- One half of the gearbox in a toy robot's foot; a lid closes it. 200,000 a year.
- Datum: the floor under the ankle's axis, on the plane where the halves meet; y back, z up, x into this half.
- Motor: 25 long, 20.1 wide along x, 15.1 high, on an axis at z = 15.3. Its front is at y = -14.3, with a 6.15 mm nose; a 10 mm boss stands 2.3 mm out of its rear, and its tags point up.
- Wheel axle: 2.5 mm steel at y = 21, z = 13, with a gear of 9.3 mm radius. It turns at 142 rpm, with 0.09 N·m at most.
- Gears turn on 2 × 20 mm pins, centred on the joint, at y = 10.2, z = 16.3 and y = -1, z = 15.3. They reach x = 2 and x = 1.
- The foot's supports stand at x = 11.7, with 3.15 mm holes at y = -28 and 3, z = 15.
- The lid is held by two 2.6 × 8 mm thread-forming screws, at y = -22, z = 27 and y = 11, z = 30.2. They reach x = 5.4.
- The foot carries 4.4 N. Keep 1.5 mm off the floor.

The axle and both gear pins lie across the joint and the motor lies along it, so the train is simply laid into one open half. I mould it in ABS with 1.3 mm walls and rounded corners.

The big gear reaches down to z = 3.7. With a running gap and the wall, the underside comes to 2 mm off the floor.

The motor lies in a close pocket. A rib with a 6.25 mm notch holds its nose, the end wall is open for the rear boss, and a notch in the top frees the tags. Posts round the pins end 0.15 to 0.2 mm short of the gears and keep them in place.

The axle runs straight in the wall, in a 2.7 mm hole. At peak torque the gear adds about 10 N to the weight, and the push at the floor 7 N: (10 + 7 + 4.4) ÷ 2 ÷ (2.5 × 1.3) = 3.3 MPa at most, low enough for a greased toy bearing.

Two outside lugs take the lid's screws, and two 3 mm pegs locate the box in the foot.

CAD program (CadQuery, mm):

```python
"""Foot gearbox. This half lies at negative x: the brief's x, counted into the half, is -x here."""

import math
import cadquery as cq

taper = 0.011  # draft of ribs, bosses and bores, 0.6 degrees


def sin(degrees):
    return math.sin(math.radians(degrees))


def cos(degrees):
    return math.cos(math.radians(degrees))


def polar(centre, radius, degrees):
    return centre[0] + radius * cos(degrees), centre[1] + radius * sin(degrees)


def rib(y0, y1, z0, z1, tip, root):
    """A block that has its width at depth tip and grows by its draft toward depth root."""
    grown = taper * abs(root - tip)
    outline = [(-tip, y0), (-tip, y1), (-root, y1 + grown), (-root, y0 - grown)]
    return cq.Workplane("XY", origin=(0, 0, z0)).polyline(outline).close().extrude(z1 - z0)


def turned(at, *levels):
    """A round body about the x axis at (y, z), through levels of (depth, diameter)."""
    profile = [(levels[0][0], 0), *((w, d / 2) for w, d in levels), (levels[-1][0], 0)]
    plane = cq.Plane(origin=(0, *at), xDir=(-1, 0, 0), normal=(0, sin(37), -cos(37)))
    return cq.Workplane(plane).polyline(profile).close().revolve(360, (0, 0, 0), (1, 0, 0))


def post(at, d, tip, root):
    """A boss or a bore that has its diameter at depth tip and grows by its draft toward depth root."""
    return turned(at, (tip, d), (root, d + 2 * taper * abs(root - tip)))


def rod(at, d, start, end):
    return turned(at, (start, d), (end, d))


def notch(y0, y1, z, d):
    """A round way across the seam, along y."""
    plane = cq.Plane(origin=(0, y0, z), xDir=(1, 0, 0), normal=(0, 1, 0))
    return cq.Workplane(plane).circle(d / 2).extrude(y1 - y0)


pilot_d = 2.15
boss_d = 5.4
deep = 70  # past any skin


def pilot(at, mouth, depth):
    """A hole with a lead-in, which narrows by its draft."""
    return turned(at, (mouth - 0.1, pilot_d + 0.7), (mouth + 0.3, pilot_d), (mouth + depth, pilot_d - 2 * taper * (depth - 0.3)))


def pin_hole(at, depth):
    """Holds a steel pin by its end."""
    return post(at, pin_d + 0.02, depth, 0)


fine = 0.5
pinion_teeth, wheel_teeth = 9, 36
pin_d, pin_length = 2, 20
wheel_face, pinion_face = 2.5, 7  # of the idler, the gear on the pin at y = 10.2


def centres(module, teeth):
    return module * (pinion_teeth + teeth) / 2


motor_130 = (20.1, 15.1, 25, 2, 9.4, 6.15, 2.3, 3.6)
tyre_d = 26
axle_d = 2.5
idler_way, crown_way = 163, 185
axle_at = (21, tyre_d / 2)
idler_at = polar(axle_at, centres(fine, wheel_teeth), idler_way)
crown_at = polar(idler_at, centres(fine, wheel_teeth), crown_way)
foot_motor_y, foot_motor_z = crown_at[0] - 13.3, crown_at[1]
foot_idler_x = 7.5
crown_x = 2.9
crown_hub = 3.9
case_wall, case_w = 1.3, 11.6
foot_case = [(-40.8, 6.3, 2.1), (1, 6.3), (13, 2, 9), (32, 2, 11), (32, 20.2, 11), (18, 27.5, 11), (4, 27.5, 9), (-1, 24.3), (-40.8, 24.3, 2.1)]
foot_case_screws, foot_case_pegs = [(-22, 27), (11, 30.2)], [(-28, 15), (3, 15)]


def case_body(depth, inset):
    """The outline of (y, z) or (y, z, radius) corners, drawn in by inset and drafted, with conical corners."""
    levels = [(0, inset), (inset - depth, inset + taper * (depth - inset))]
    axis = cq.Vector(1, 0, 0)
    points = [cq.Vector(0, c[0], c[1]) for c in foot_case]
    corners, faces = [], []
    for k, p in enumerate(points):
        a = (p - points[k - 1]).normalized()
        b = (points[(k + 1) % len(points)] - p).normalized()
        inward = axis.cross(a + b) * (1 / (1 + a.dot(b)))
        if len(foot_case[k]) == 2:
            corners.append([[p + inward * i + axis * x] for x, i in levels])
            continue
        r = foot_case[k][2]
        centre = p + inward * r
        rays = [axis.cross(a), inward.normalized(), axis.cross(b)]
        corner = [[centre - ray * (r - i) + axis * x for ray in rays] for x, i in levels]
        corners.append(corner)
        # the conical face of a wedge about the corner's centre
        low, high = (centre + axis * x for x, i in levels)
        profile = cq.Wire.makePolygon([low, corner[0][0], corner[1][0], high], close=True)
        wedge = cq.Solid.revolve(profile, [], math.degrees(a.getAngle(b)), centre, centre + axis)
        faces.append(cq.Workplane(obj=wedge).faces("%CONE").val())

    pairs = list(zip(corners, corners[1:] + corners[:1]))
    for corner, after in pairs:
        side = [corner[0][-1], after[0][0], after[1][0], corner[1][-1]]
        faces.append(cq.Face.makeFromWires(cq.Wire.makePolygon(side, close=True)))
    for end in (0, 1):
        edges = []
        for corner, after in pairs:
            if len(corner[end]) == 3:
                edges.append(cq.Edge.makeThreePointArc(*corner[end]))
            edges.append(cq.Edge.makeLine(corner[end][-1], after[end][0]))
        faces.append(cq.Face.makeFromWires(cq.Wire.assembleEdges(edges)))
    return cq.Workplane(obj=cq.Solid.makeSolid(cq.Shell.makeShell(faces)))


# half a gearbox: its corners are rounded with half the wall inside, and with one wall more outside
half = case_body(case_w, 0).faces("<X").edges().fillet(1.5 * case_wall)

spacers = [(crown_at, crown_hub - crown_x - 0.05), (idler_at, wheel_face + pinion_face - foot_idler_x)]
rooms = case_body(case_w, case_wall).cut(rib(foot_motor_y + 0.2, foot_motor_y + 1.4, 0, 30, 0, 12))
for at, w in spacers:
    rooms = rooms.cut(post(at, 4.6, w + 0.2, deep))

# the upright corners beside the motor's rib
rib_corners = cq.selectors.BoxSelector((-9, foot_motor_y - 0.5, 0), (-1, foot_motor_y + 2, 30))
for solid in rooms.solids().vals():
    room = cq.Workplane(obj=solid)
    half = half.cut(room.faces("<X").edges().add(room.edges(rib_corners)).fillet(case_wall / 2))

# a screw's lug on the outside of the gearbox half, and its hole
for at in foot_case_screws:
    half = half.union(turned(at, (0, boss_d + 0.6), (7.2, boss_d + 0.4)))
for at in foot_case_screws:
    half = half.cut(pilot(at, 0, 7.2 - 1.2))

for at in foot_case_pegs:
    half = half.union(turned(at, (case_w - 0.5, 3), (case_w + 2.6, 2.95), (case_w + 3, 2.3)))
for at, w in spacers:
    half = half.cut(pin_hole(at, pin_length / 2 + 0.2))

half = half.cut(rod(axle_at, axle_d + 0.2, 0, 20))
half = half.cut(notch(foot_motor_y - 1, foot_motor_y + 2, foot_motor_z, motor_130[5] + 0.1))
half = half.cut(notch(foot_motor_y - 28, foot_motor_y - 24, foot_motor_z, motor_130[0] / 2 + 0.1))  # for the motor's rear boss
half = half.cut(rib(foot_motor_y - 25, foot_motor_y - 21, 21, 26, 4, -1))  # for the motor's tags

result = half
```
